We need 30,000 tube connectors a year for a coolant manifold. Each joins a silicone tube of 10 or 8 mm bore, held by one 9 mm wide clamp, to a G1/4 port in an aluminium bar.

Measure from the port's flat seat. The port has a 13.4 mm countersink, is tapped 10 mm deep and drilled 12.5 mm. The flat is 17.7 mm wide. Sealing is by a 13.5 x 1.2 mm O-ring between connector and seat. A cover plate lies 10 mm from the port's axis, and identical connectors stand 30 mm apart. Project no more than 27 mm.

It carries 0.75 l/min of inhibited glycol and water at 2 bar and 70 °C. It is tightened to 3 N m, which pulls about 1.1 kN, and must stand 100 N sideways at its outer end.

Brass C360 turns fast and keeps its strength at 70 °C. Nickel plating protects the brass but not the aluminium bar: nickel conducts and is also much the nobler metal, so the bar relies on the coolant's inhibitor, which must be kept up. I turn it from 17 mm hexagon bar in one chucking. The corners measure 19.6 mm, so they clear the cover plate at any angle, by 0.2 mm; a 19 mm hexagon would not.

The O-ring sits in a groove 0.9 mm deep under a 16.8 mm collar. The collar's rim stops on the seat, which sets the squeeze at 25%. Behind the 5 mm of thread is a 2 mm relief.

The neck is 10 mm across and 9.9 mm long, for the clamp. Two 11.2 mm ridges stretch the larger tube by 12% and the smaller by 40%. The 9.8 mm mouth enters the larger tube freely.

With an 8 mm bore, 100 N sideways gives 29 MPa in the neck. The thread relief sees about 48 MPa with the preload, still low for brass.

The part in OpenSCAD (millimetres):

```openscad
// Branch barb.

$fn = 96;

THREAD_D = 13.157;
STUB_L = 7; // undercut and three turns of thread
STUB_CHAMFER = 0.9;
UNDERCUT_D = 11.2; // thread relief
UNDERCUT_W = 2;
GROOVE_D = 15.7; // a little under the ring, which it holds and centres
GROOVE_INNER_D = 12.4;
GROOVE_DEPTH = 0.9;
BRANCH_NECK_D = 10; // for silicone tube of 10 mm bore; one of 8 mm is stretched on
BRANCH_RIDGE_D = 11.2;
BRANCH_BORE = 8; // plain from end to end
MOUTH_D = 9.8; // enters a tube of 10 mm bore
BARB_H = 22.5;
MOUTH_CHAMFER = 0.2;
COLLAR_D = 16.8;
COLLAR_H = 3.2;
HEX_AF = 17; // DIN 475, for an open-ended spanner
HEX_H = 2.6;
HEX_BEVEL = 30;
NECK_R = 0.5;
RIDGE_PITCH = 3;
RIDGE_LAND = 0.8;
ROOT_W = 0.7;
TIP_L = 3.8;
HEX_TOP = COLLAR_H + HEX_H;
HEX_CORNER_D = HEX_AF / cos(30);
HEX_DROP = (HEX_CORNER_D - COLLAR_D) / 2 * tan(HEX_BEVEL);
OUTER_RIDGE = BARB_H - TIP_L;
INNER_RIDGE = OUTER_RIDGE - RIDGE_PITCH;
eps = 0.01;

// Half section of a G1/4 stub and the ring's groove, from the tip to the rim that seats at z = 0.
function stub_outline(seat_d) = [
    [THREAD_D / 2 - STUB_CHAMFER, -STUB_L],
    [THREAD_D / 2, STUB_CHAMFER - STUB_L],
    [THREAD_D / 2, -UNDERCUT_W],
    [UNDERCUT_D / 2, -UNDERCUT_W],
    [UNDERCUT_D / 2, 0],
    [GROOVE_INNER_D / 2, 0],
    [GROOVE_INNER_D / 2, GROOVE_DEPTH],
    [GROOVE_D / 2, GROOVE_DEPTH],
    [GROOVE_D / 2, 0],
    [seat_d / 2, 0],
];

bore = BRANCH_BORE / 2;
neck = BRANCH_NECK_D / 2;
ridge = BRANCH_RIDGE_D / 2;

// the bevels run on a little past the hexagon's corners, where hex_cutter trims them
bevel_r = HEX_CORNER_D / 2 + eps;
bevel_drop = HEX_DROP + eps * tan(HEX_BEVEL);

neck_root = [
    for (a = [270 : -360 / $fn : 180])
        [neck + NECK_R + NECK_R * cos(a), HEX_TOP + NECK_R + NECK_R * sin(a)]
];

outline = [
    [bore, MOUTH_CHAMFER - STUB_L],
    [bore + MOUTH_CHAMFER, -STUB_L],
    each stub_outline(COLLAR_D),
    [COLLAR_D / 2, COLLAR_H],
    [bevel_r, COLLAR_H + bevel_drop],
    [bevel_r, HEX_TOP - bevel_drop],
    [COLLAR_D / 2, HEX_TOP],
    each neck_root,
    [neck, INNER_RIDGE],
    [ridge, INNER_RIDGE],
    [ridge, INNER_RIDGE + RIDGE_LAND],
    [neck, OUTER_RIDGE - ROOT_W],
    [neck, OUTER_RIDGE],
    [ridge, OUTER_RIDGE],
    [ridge, OUTER_RIDGE + RIDGE_LAND],
    [MOUTH_D / 2, BARB_H],
    [bore + MOUTH_CHAMFER, BARB_H],
    [bore, BARB_H - MOUTH_CHAMFER],
];

module barb() {
    rotate_extrude(convexity = 8)
        polygon(outline);
}

module hex_cutter() {
    translate([0, 0, COLLAR_H])
        linear_extrude(HEX_H, convexity = 4)
            difference() {
                circle(r = HEX_CORNER_D);
                circle(d = HEX_CORNER_D, $fn = 6);
            }
}

difference() {
    barb();
    hex_cutter();
}
```
